- Upright in the middle of a double-door opening on an outdoor steel switchgear cabinet. The right door latches to it. 3,000 a year.
- Datum: cabinet centre line, top of pad, front face of the door frame.
- Sill below ends at height 54; header above starts at 1,110.
- A 3.04 mm partition meets the post from behind on the centre line, 3 mm behind the frame face.
- Three strike pins point right from a seat at x = 18, 25 mm behind the frame face, at heights 130, 520 and 1,010. Each has a 15.9 mm hexagon at its root, with corners to front and rear. The door's hooks pull on them at x = 80.
- A catch for the left door turns on a stud at x = 6, height 800, on the front.
- The shut doors' flanges end 6 mm in front of the frame face.
- Load: a 670 N pull at the door's free corner, 1,070 mm from its hinges. The pins are 966 mm from them, so one pin may see 670 × 1,070 / 966 = 742 N.

One pin may have to hold 742 N at 62 mm from its seat, a moment of 46 N m on the side of the post. The post also has to give the partition and the catch a face to sit on.

A channel does this in one piece. It is laser cut from 3.04 mm mild steel and folded, 36 mm wide and 1,056 mm long, to fill the gap between sill and header. Its web lies in the frame face and carries the catch's stud. The partition's edge butts against the back of the web, and once welded there it stiffens the post over its whole height.

The legs are unequal. The right one, which carries the strike pins, is 60 mm deep, so 35 mm of sheet lies behind the pins' axis to spread the moment. With 35 mm, like the left leg, it would end 0.8 mm beyond the hexagon's corner.

The model, in build123d:

```python
"""Centre post."""

import math
from build123d import *

T = 3.04
OPENING = (54, 1110)
POST_W = 36
POST_D = 35
STRIKE_FLANGE = 60  # the depth of the post on the side that carries the strike pins


def polar(radius, angle, about=(0, 0)):
    return about[0] + radius * math.cos(math.radians(angle)), about[1] + radius * math.sin(math.radians(angle))


def heading(a, b):
    return math.degrees(math.atan2(b[1] - a[1], b[0] - a[0]))


def outline(points):
    """A closed sketch through (u, v) or (u, v, corner radius)."""
    corners = []
    for k, p in enumerate(points):
        here, radius = Vector(*p[:2]), p[2] if len(p) > 2 else 0
        a, b = ((Vector(*q[:2]) - here).normalized() for q in (points[k - 1], points[(k + 1) % len(points)]))
        half = math.radians(a.get_angle(b)) / 2
        run = radius / math.tan(half)
        corners.append((here + a * run, here + (a + b).normalized() * (radius / math.sin(half) - radius), here + b * run) if radius else (here,))
    edges = []
    for this, following in zip(corners, corners[1:] + corners[:1]):
        if len(this) == 3:
            edges.append(Edge.make_three_point_arc(*this))
        if (following[0] - this[-1]).length > 1e-6:
            edges.append(Edge.make_line(this[-1], following[0]))
    return Face(Wire(edges))


def bent(points, thick=T, radius=None):
    """The section of a folded sheet: one face runs through the points, and the metal lies to its left. A third number is that bend's inside radius."""
    ways = [heading(a, b) for a, b in zip(points, points[1:])]
    near, far = [], []
    for p, before, after in zip(points, ways[:1] + ways, ways + ways[-1:]):
        turn = (after - before + 180) % 360 - 180
        inside = p[2] if len(p) > 2 else radius or thick
        radii = (0, 0) if abs(turn) < 1e-6 else (inside + thick, inside) if turn > 0 else (inside, inside + thick)
        near.append((*p[:2], radii[0]))
        far.append((*polar(thick / math.cos(math.radians(turn / 2)), before + turn / 2 + 90, p), radii[1]))
    return outline(near + far[::-1])


def extruded(plane, way, sketch, start, end, mode):
    faces = [Pos(Vector(way) * start) * plane.location * face for face in (sketch if isinstance(sketch, list) else [sketch])]
    extrude(faces, amount=end - start, dir=way, mode=mode)


def along_z(sketch, start, end, mode=Mode.ADD):
    """Extrudes a sketch drawn in (x, y)."""
    extruded(Plane.XY, (0, 0, 1), sketch, start, end, mode)


half = POST_W / 2
with BuildPart() as post:
    along_z(bent([(-half, POST_D), (-half, 0), (half, 0), (half, STRIKE_FLANGE)]), *OPENING)

result = post.part
```
